A propeller shaft of 15 mm runs in two 6002 ball bearings (15 x 32 x 9). They sit in the two ends of a housing 65 mm long, with their outer faces flush with its ends. Between them the housing's bore is 28.5 mm.

When the shaft nut is tightened, to about 5 kN, the inner rings must not be pushed towards each other, or the balls are squeezed. Design the piece that keeps them apart. It turns with the shaft at 2,250 rpm. The inner rings are 20.4 mm across, and the seals beside them must not be touched. It has to slide over the shaft without tools.

Each aircraft has two such shafts, so 24 a year.

The length matters most: 65 less two bearings of 9 makes 47 mm. If it were shorter, the nut would load the balls sideways. Both ends are therefore faced square on the lathe, after drilling and parting off from bar. The usual ±0.3 mm for a turned length won't do, since the bearings have only about 0.1 mm of end play to give. Measure between the housing's two shoulders, where its bore steps down to 28.5 mm, and face the spacer to that length or up to 0.03 mm over, anodising included, but never under.

The outside is 20 mm. That covers nearly the whole face of the inner ring, yet stays 0.2 mm inside its edge all round, clear of the seal, and leaves over 4 mm to the housing. The bore is 15.2 mm, so it slips over the shaft with 0.1 mm of play all round.

The ring's area is 133 mm², so 5 kN presses it with 38 MPa. Aluminium 6061-T6 carries that easily, and steel would only add weight. It is anodised against damp.

CAD program (CadQuery, mm):

```python
"""Bearing spacer."""

import cadquery as cq

HOUSING_L = 65
PROP_BEARING = (15, 20.4, 32, 9)  # 6002: bore, inner ring, outside, width

SPACER_BORE, SPACER_D = PROP_BEARING[0] + 0.2, 20
BEARING_GAP = HOUSING_L - 2 * PROP_BEARING[3]

result = (
    cq.Workplane("XY")
    .circle(SPACER_D / 2)
    .circle(SPACER_BORE / 2)
    .extrude(BEARING_GAP)
)
```
